One rocker opens both poles of a residual current device by turning 21 degrees clockwise on a 2 mm steel pin, which is free from z -22.5 to 2.3, with z counted from the first pole. From the pin's axis it carries 1.5 mm contact blades on 2 mm studs at (-9, 1), z 0 and -15.6, each loading it with 211 N·mm, and on a third stud at (7.6, 8.5) a pawl at z 2.4 to 3.9 that takes 55 N from a link; the pawl's outer edge, from (8.2, -0.6) to (10.2, 4.5), must stop after 7 degrees outwards. A latch beside it, z 2.3 to 4.3, needs a stop below (5, -2.4) after 17 degrees and a seat at (2, 9.5) for its 2.4 mm spring, and the opened rocker must press a reset lever at z -12.4 to -10.8 from (7.6, -3.9); 100,000 a year.

Line and neutral must move together yet stay insulated, so both blades sit on one moulding of glass-filled PBT. Moulding also forms the stops for pawl and latch, the spring's seat and the cam for the reset lever in the same piece.

- A plate 3.2 thick carries the pawl and the first blade. A crossbar of about 13 x 4 takes the second pole's 211 N·mm across to it, and is cored 8.6 deep to avoid a thick lump of plastic.
- The hub runs 24.6 along the pin. Its 2.1 bore is drilled after moulding, because a moulded one would need draft. A parallel bore bears near the pin's ends, where the load bends it least.
- The stud seats are 1.98 for 2 mm studs.
- The hub is 4 in diameter beside both blades, and stops their tails when the contacts are open.
- The cam is a rib 2.4 thick with a round end, and reaches the lever's plane.

The model, in CadQuery:

```python
"""RCD rocker. A cam on its crossbar works the reset lever, but only once the contacts have parted. Its bore is drilled: without draft it loads the pin near its seats."""

from math import atan2, cos, degrees, dist, radians, sin, tan
import cadquery as cq

DRAFT = 0.5
LEAD_IN = 10
SEAT = 0.05  # play beside a part that lies in a moulded seat
SLIDE = 0.15  # play beside a part that slides
PIN_PRESS = 0.02  # interference of a pin in a glass-filled moulding, which more would crack
EDGE_R = 0.5
WALL = 1.5
PIN_D, PIN_PLAY, PIN_BOSS = 2, 0.1, 4
PIN_SEAT = PIN_D - PIN_PRESS
STUD_BOSS = 5
ROCKER_AT = (44, 7)
CONTACT_AT = (35, 8)
PAWL_AT = (51.6, 15.5)
PAWL_RESET = 7  # degrees that the falling handle draws the pawl past the latch, up to its stop
PAWL_STOP_D, PAWL_STOP_ALONG = 3.2, 2.4  # on the rocker; its place up the pawl's back
ROCKER_W, LATCH_W, PAWL_W = (-4.1, -0.9), (2.3, 4.3), (2.4, 3.9)
RCD_LATCH_TRIP = 17
STRUT_EDGE = -2.4
ROCKER_EDGE = 3.2
LATCH_LUG = 2
LATCH_SPRING_V = 9.5
PIP_AT, PIP_D, PIP_L = (LATCH_SPRING_V, sum(LATCH_W) / 2), 1.8, 1  # in each end of the latch's spring
STRUT_END = (7, -0.6)
STOP_PEG_D = 2
ROCKER_PLATE = [(-11.3, -1.2, 2), (-2, -2), (3.2, -6.4, 1.4), (6.6, -5.4, 1.4), (6.6, -0.7, 1.4), (14.2, -0.7, 2.1), (10.2, 11.5, 2.6), (LATCH_LUG, 11.5), (LATCH_LUG, 7), (-2, ROCKER_EDGE, 2), (-11.3, ROCKER_EDGE, 2)]
CROSSBAR, CROSSBAR_CORING, CROSSBAR_HUB_L = [(-11, -1, 1.8), (2.2, -2.3, 2), (2.2, 2.2, 2), (-11, 3, 1.8)], (-6.8, -2.4, -0.4, 1.4), 7.7  # to a second pole
LATCH_STOP_U = 5
STUD_DEPTH = 3.6
RCD_POLE_W = 7.8
RESET_W = -3
RESET_T = 1.6
RESET_CAM_AT = (7.6, -3.9)
RESET_CAM_D = 2.4


def turned(point, angle):
    (x, y), a = point, radians(angle)
    return (x * cos(a) - y * sin(a), x * sin(a) + y * cos(a))


def plus(point, by):
    return (point[0] + by[0], point[1] + by[1])


def minus(point, by):
    return (point[0] - by[0], point[1] - by[1])


def heading(a, b):
    return degrees(atan2(b[1] - a[1], b[0] - a[0]))


def beyond(a, b, part):
    """A point past b on the line from a, by a part of their distance."""
    return (b[0] + (b[0] - a[0]) * part, b[1] + (b[1] - a[1]) * part)


def rounded(before, corner, after, r):
    """Start, middle and end of the arc that rounds a corner."""
    if r <= 0:
        return [corner.toTuple()[:2]]
    a, b = (before - corner).normalized(), (after - corner).normalized()
    half = a.getAngle(b) / 2
    arc = [corner + a * (r / tan(half)), corner + (a + b).normalized() * (r / sin(half) - r), corner + b * (r / tan(half))]
    return [p.toTuple()[:2] for p in arc]


def pad(corners, start, end):
    """Extrudes an outline of (x, y, radius) corners; it narrows from start to end."""
    points = [cq.Vector(c[0], c[1]) for c in corners]
    radii = [c[2] if len(c) > 2 else 0 for c in corners]
    stations = [rounded(*c) for c in zip(points[-1:] + points[:-1], points, points[1:] + points[:1], radii)]
    outline = cq.Workplane("XY", origin=(0, 0, start)).moveTo(*stations[-1][-1])
    for station in stations:
        outline = outline.lineTo(*station[0])
        if len(station) == 3:
            outline = outline.threePointArc(station[1], station[2])
    return outline.close().extrude(end - start, taper=DRAFT)


def boss(at, d, start, end):
    """A round pad at a point; it narrows from start to end."""
    length = abs(end - start)
    return cq.Solid.makeCone(d / 2, d / 2 - length * tan(radians(DRAFT)), length, cq.Vector(*at, start), cq.Vector(0, 0, end - start))


def cylinder(at, d, start, end):
    return cq.Workplane("XY", origin=(*at, start)).circle(d / 2).extrude(end - start)


PAWL_TOE = minus(plus(ROCKER_AT, STRUT_END), PAWL_AT)
PAWL_OUTLINE = [PAWL_TOE, (0.6, PAWL_TOE[1], 0.4), (2.6, -4, 3), (2.6, 2.6, 2.4), (-2.6, 2.6, 2.4), (-2.9, -6.2, 1.6), (PAWL_TOE[0], -7.6)]
CROSSBAR_END = -2 * RCD_POLE_W - ROCKER_W[1]
RCD_ROCKER_HUB = (CROSSBAR_END - CROSSBAR_HUB_L, LATCH_W[0] - PIN_PLAY)

contact, pawl = minus(CONTACT_AT, ROCKER_AT), minus(PAWL_AT, ROCKER_AT)
peg = turned((LATCH_STOP_U, STRUT_EDGE - STOP_PEG_D / 2), -RCD_LATCH_TRIP)

# From the pawl's stud: the post that its back meets once it is reset.
heel, back = PAWL_OUTLINE[1:3]
pawl_stop = turned(plus(turned((PAWL_STOP_ALONG, -PAWL_STOP_D / 2), heading(heel, back)), heel), PAWL_RESET)

# The plate is an arm and a head that overlap, which keeps its inner corners sharp.
arm = [
    ROCKER_PLATE[0],
    beyond(ROCKER_PLATE[0], ROCKER_PLATE[1], 0.6),
    beyond(ROCKER_PLATE[9], ROCKER_PLATE[8], 0.5),
    *ROCKER_PLATE[9:],
]
head = [beyond(ROCKER_PLATE[2], ROCKER_PLATE[1], 0.6), *ROCKER_PLATE[2:8], (LATCH_LUG, 1, 1)]

# Carries the contact and the pawl; its hub stops the contact's tail and its peg stops the latch.
# Its post stops the pawl, so that the handle pulls on a welded contact and stays in the middle third of its swing.
rocker = (
    pad(arm, ROCKER_W[1], ROCKER_W[0])
    .union(pad(head, ROCKER_W[1], ROCKER_W[0]))
    .union(cylinder((0, 0), PIN_BOSS, ROCKER_W[1], LATCH_W[0] - PIN_PLAY))
    .union(boss(pawl, STUD_BOSS, ROCKER_W[1], PAWL_W[0] - PIN_PLAY))
    .union(boss(plus(pawl, pawl_stop), PAWL_STOP_D + SEAT, ROCKER_W[1], PAWL_W[1]))
    .union(boss(peg, STOP_PEG_D + SEAT, ROCKER_W[1], LATCH_W[1]))
)

lug = (
    cq.Workplane("XY", origin=(LATCH_LUG + WALL / 2, LATCH_SPRING_V, ROCKER_W[1]))
    .rect(WALL, 2 * WALL)
    .extrude(LATCH_W[1] + 2 * SLIDE - ROCKER_W[1], taper=DRAFT)
)

# up the rocker's lug to its pip
pip_way_l = PIP_AT[1] - ROCKER_W[0]
pip_way_draft = 2 * pip_way_l * tan(radians(DRAFT))
pip_way = (
    cq.Workplane("XY", origin=(LATCH_LUG - PIP_L + SEAT / 2, LATCH_SPRING_V, ROCKER_W[0]))
    .rect(2 * PIP_L + SEAT + pip_way_draft, PIP_D + 2 * SLIDE + pip_way_draft)
    .extrude(pip_way_l, taper=DRAFT)
)
pip_l = PIP_L + SLIDE
pip = cq.Solid.makeCone(
    PIP_D / 2,
    PIP_D / 2 - pip_l * tan(radians(LEAD_IN)),
    pip_l,
    cq.Vector(LATCH_LUG + SLIDE, *PIP_AT),
    cq.Vector(-1, 0, 0),
)
rocker = rocker.union(lug).cut(pip_way).union(pip)
rocker = rocker.cut(cylinder(pawl, PIN_SEAT, ROCKER_W[0], PAWL_W[0]))

x0, x1, y0, y1 = CROSSBAR_CORING
coring = [(x0, y0, EDGE_R), (x1, y0, EDGE_R), (x1, y1, EDGE_R), (x0, y1, EDGE_R)]
rocker = (
    rocker.union(pad(CROSSBAR, ROCKER_W[0], CROSSBAR_END))
    .cut(pad(coring, CROSSBAR_END, ROCKER_W[0] - 2))
    .union(boss((0, 0), PIN_BOSS, CROSSBAR_END, CROSSBAR_END - CROSSBAR_HUB_L))
    .cut(cylinder(contact, PIN_SEAT, CROSSBAR_END, CROSSBAR_END + STUD_DEPTH))
    .cut(cylinder(contact, PIN_SEAT, ROCKER_W[1], ROCKER_W[1] - STUD_DEPTH))
)

cam_l = dist((0, 0), RESET_CAM_AT) + RESET_CAM_D / 2
cam = (
    cq.Workplane("XY", origin=(0, 0, ROCKER_W[1]))
    .transformed(rotate=(0, 0, heading((0, 0), RESET_CAM_AT)))
    .center(cam_l / 2, 0)
    .slot2D(cam_l, RESET_CAM_D)
    .extrude(RESET_W - RESET_T - EDGE_R - RCD_POLE_W - ROCKER_W[1], taper=DRAFT)
)
rocker = rocker.union(cam).cut(cylinder((0, 0), PIN_D + PIN_PLAY, *RCD_ROCKER_HUB))

result = rocker
```
